This is an upright of a small bridge that carries a phone clamp in a test machine; two of them stand on each bridge.

Requirements:
- It spans the 49 mm between a base plate and a top plate, both 100 mm deep. All uprights must have the same height, or the clamp rocks.
- Each plate brings two M4 screws, 30 mm in front of and behind the upright's middle, on its centreline. They reach 10.5 mm into it.
- The screw line is 5 mm from the ends of the plates, and nothing may stand out beyond those ends.
- The pair carries about 3 kg: top plate, clamp and phone. The bridge's worst side load is 15 N front to rear, 211 mm above the uprights' top.
- 120 a year, for a dry laboratory.

With 5 mm from the screw line to the plates' ends, a wall centred on its screws can be 10 mm thick. That leaves 3 mm of metal on either side of an M4 thread.

The piece is a plain block, 10 x 100 x 49 mm, in aluminium 6061-T6. It is milled lying flat, so both bearing edges are cut in one set-up and the 49 mm repeats from wall to wall. The four M4 threads are then tapped in a drill jig, 12 mm deep for screws that enter 10.5.

Its 100 mm depth lies in the direction of the side load. At the foot that load makes 15 N × 260 mm = 3.9 N m; over 60 mm of screw spacing this is 65 N, shared by two walls. No rib or foot is needed. It is anodised.

The part in FreeCAD (millimetres):

```python
"""Riser wall."""

import FreeCAD as App
import Part
from FreeCAD import Vector

UP = Vector(0, 0, 1)
DOWN = Vector(0, 0, -1)

PITCH = {3: 0.5, 4: 0.7, 5: 0.8, 6: 1.0, 8: 1.25, 12: 1.75}
PILOT_PITCHES = 2.5  # a blind tapped hole is drilled so much deeper
RISER_W = 100
WALL_T = 10
WALL_H = 49
WALL_SCREW_Y = 30
WALL_TAP = 12


def bore(shape, d, depth, point, way):
    return shape.cut(Part.makeCylinder(d / 2, depth, point, -way))


def blind_tapped(shape, m, depth, point, way):
    pitch = PITCH[m]
    shape = bore(shape, m, depth, point, way)
    return bore(shape, m - pitch, depth + PILOT_PITCHES * pitch, point, way)


wall = Part.makeBox(WALL_T, RISER_W, WALL_H, Vector(-WALL_T / 2, -RISER_W / 2, 0))
for way, z in ((DOWN, 0), (UP, WALL_H)):
    for y in (-WALL_SCREW_Y, WALL_SCREW_Y):
        wall = blind_tapped(wall, 4, WALL_TAP, Vector(0, y, z), way)

result = wall
Part.show(result)
```
